Subject: pin for the knee of the breaker's toggle, 100,000 a year.

The pin joins the upper and lower links and takes the pull of both main springs. All four links turn on it. Distances are from the toggle's centre plane and apply on both sides:

- upper link from 0.85 to 2.05 mm, lower link from 2.15 to 3.35 mm, all with 3.1 mm holes;
- spring hook of 1.5 mm wire at 7.2 mm, which must not wander along the pin;
- side plate of the mechanism at 11.5 mm, which the pin must not touch.

On the centre plane, between the upper links, the pin strikes the heel of the hardened cradle, 1.5 mm thick. This stops the toggle at ON, with the heel's face 2.25 mm from the pin's axis.

Each spring pulls up to 105 N as the toggle snaps over, and the upper links then carry it all. The pin must stay in place without clips.

Bending governs this pin, because the springs pull well outside the links. From hook to the middle of the upper link is 7.2 - 1.45 = 5.75 mm, so 105 N gives 604 N mm, or 228 MPa in a 3 mm shank. I head it from 23MnB4 and harden it to 36 HRC, roughly 1,100 MPa. The hardness also resists wear from the links and the blows of the heel.

A collar 4.5 mm in diameter and 1.5 mm wide meets the heel. It sits between the upper links with 0.1 mm on each side, so it also keeps the pin central without clips.

Each hook lies in a rolled groove 1.4 mm wide and 2.4 mm in diameter. The groove is deep enough to hold the hook in place and lies outside the highly bent part. The pin is 18.6 mm long: 1.4 mm of full diameter remains beyond each groove, and 2.2 mm is free to the side plate. It is zinc plated.

The model, in CadQuery:

```python
"""Knee pin."""

import cadquery as cq

HARD_T = 1.5
PIN_D = 3
SPRING_Y = 7.2
GROOVE_D = 2.4
KNEE_L = 18.6
KNEE_COLLAR = 4.5
KNEE_HALF = [(KNEE_COLLAR / 2, HARD_T / 2), (PIN_D / 2, HARD_T / 2), (PIN_D / 2, KNEE_L / 2)]
GROOVE_Z = (SPRING_Y - 0.7, SPRING_Y + 0.7)


def lathe(profile):
    """A round piece from its (radius, z) profile."""
    return (
        cq.Workplane("XZ")
        .polyline([(0, profile[0][1]), *profile, (0, profile[-1][1])])
        .close()
        .revolve(360, (0, 0, 0), (0, 1, 0))
    )


def both_ends(end):
    return [(r, -z) for r, z in reversed(end)] + end


groove = [(PIN_D / 2, GROOVE_Z[0]), (GROOVE_D / 2, GROOVE_Z[0]), (GROOVE_D / 2, GROOVE_Z[1]), (PIN_D / 2, GROOVE_Z[1])]

result = lathe(both_ends(KNEE_HALF[:2] + groove + KNEE_HALF[2:]))
```
